A swivelling air nozzle and its servo need a floor to stand on, inside a narrow head. 160 a year.

Datum: the nozzle's upright axis, at the level of the servo's ears; x outward, y to the rear.

- Servo body 20 × 40.4 mm, centred at (0, 10.1), hanging below the ears. M4 screws at (±5, 34.85) and (±5, -14.65).
- Nozzle drum 58 mm in diameter, starting 17.4 up. Its 4 mm hose hangs down 40 mm from the axis and swings from 65° forward to 30° back of the x axis.
- An inner wall has its face at x = -35, with M4 threads at y = 45 and 85, 14 up.
- The outer shell's inner face is at x = 60. One M4 screw comes through it at y = 120, 10 up. A window starts 20 up, and the floor must not show in it. The shell's front corner has an inside radius of 53 mm about (7, -15).

The servo stalls at 2 N m.

The floor must take threads from above and from the outer side, so it is 4 mm 5052 sheet, laser-cut, folded and tapped. It is 206 mm long.

The inner edge folds up 19 mm against the wall, for two screws 40 mm apart; a stalled servo loads them with 50 N each. The drum turns 2 mm clear of this flange. At 24 mm the flange's top would stand 4 mm above the window's lower edge and show from the side. At 19 mm it stays 1 mm below that edge and still covers the heads of its screws. On the outside only a 28 mm tab folds up, with the thread for the shell's screw. It ends 19 mm up, below the window. Elsewhere the floor stops at x = 50.

The front outer corner is cut off at a slant, as a square one would hit the shell's curve. The slant clears it by about 7 mm.

The servo drops into a 20.6 × 41 mm opening. The hose swings in a curved slot 10 mm wide, which runs 3° past each end of its travel and leaves 5 mm of floor outside it.

The model, in CadQuery:

```python
"""Shelf right. The floor of one bay; the origin lies on its top, on the nozzle's axis."""

import math

import cadquery as cq

CLEAR = {3: 3.4, 4: 4.5, 5: 5.5, 6: 6.6, 8: 9, 10: 11, 12: 13.5}
SKIN, SHEET = 2, 4  # covers; brackets and trays, tapped M4. Both bend at a radius of one thickness


def grid(xs, ys):
    return [(x, y) for x in xs for y in ys]


def pair(size):
    return (size, -size)


HEAD_W = 420
SPINE_W = 226
NOZZLE_X = 148
SHELF_DROP = 20
SHELF_SCREWS = (45, 85)
SHELF_SCREW_Z = 14
SHELF_TAB_Y = 120
SHELF_TAB_Z = 10
INLET_R = 40
SWIVEL = (-30, 65)  # degrees forward of the x axis
SERVO_HOLES = grid((-34.85, 14.65), pair(5))
SERVO_MID = -10.1


def polar(r, angle):
    """The point at a radius and an angle in degrees."""
    return (r * math.cos(math.radians(angle)), r * math.sin(math.radians(angle)))


def arc_slot(r, start, end, width):
    """A cutter through the floor: a slot with round ends along an arc about the origin."""
    low, high, middle = r - width / 2, r + width / 2, (start + end) / 2
    return (
        cq.Workplane("XY")
        .moveTo(*polar(low, start))
        .threePointArc(polar(low, middle), polar(low, end))
        .tangentArcPoint(polar(high, end), relative=False)
        .threePointArc(polar(high, middle), polar(high, start))
        .tangentArcPoint(polar(low, start), relative=False)
        .close()
        .extrude(-SHEET)
    )


inner, outer, front, rear = SPINE_W / 2 - NOZZLE_X, HEAD_W / 2 - SKIN - NOZZLE_X, -56, 150
edge = outer - 2 * SHEET
top = SHELF_DROP - 1  # both edges end below the window

section = [
    (inner, top),
    (inner, -SHEET),
    (outer, -SHEET),
    (outer, top),
    (outer - SHEET, top),
    (outer - SHEET, 0),
    (inner + SHEET, 0),
    (inner + SHEET, top),
]
shelf = (
    cq.Workplane("XZ", origin=(0, rear, 0))
    .polyline(section)
    .close()
    .extrude(rear - front)
    .edges("|Y")
    .edges(">>Z[1]")
    .fillet(SHEET)
    .edges("|Y")
    .edges("<Z")
    .fillet(2 * SHEET)
)

# only a tab is left of the outer edge
shelf = shelf.cut(
    cq.Workplane("XY")
    .box(outer - edge + 2, rear - SHELF_TAB_Y - 14, SHELF_DROP + SHEET, centered=False)
    .translate((edge - 2, SHELF_TAB_Y + 14, -SHEET))
)
nose = [(edge - 2, SHELF_TAB_Y - 14), (edge - 2, -30), (26, front), (outer, front), (outer, SHELF_TAB_Y - 14)]
shelf = shelf.cut(cq.Workplane("XY", origin=(0, 0, -SHEET)).polyline(nose).close().extrude(30))

# servo
shelf = shelf.cut(cq.Workplane("XY").center(0, -SERVO_MID).rect(20.6, 41).extrude(-SHEET))
shelf = shelf.cut(cq.Workplane("XY").pushPoints([(y, -x) for x, y in SERVO_HOLES]).circle(2).extrude(-SHEET))
shelf = shelf.cut(arc_slot(INLET_R, -SWIVEL[1] - 3, -SWIVEL[0] + 3, 10))  # the hose swings in it

# screws
shelf = shelf.cut(
    cq.Workplane("YZ", origin=(inner, 0, 0))
    .pushPoints([(y, SHELF_SCREW_Z) for y in SHELF_SCREWS])
    .circle(CLEAR[4] / 2)
    .extrude(SHEET)
)
shelf = shelf.cut(
    cq.Workplane("YZ", origin=(outer, 0, 0))
    .pushPoints([(SHELF_TAB_Y, SHELF_TAB_Z)])
    .circle(4 / 2)
    .extrude(-SHEET)
)

result = shelf
```
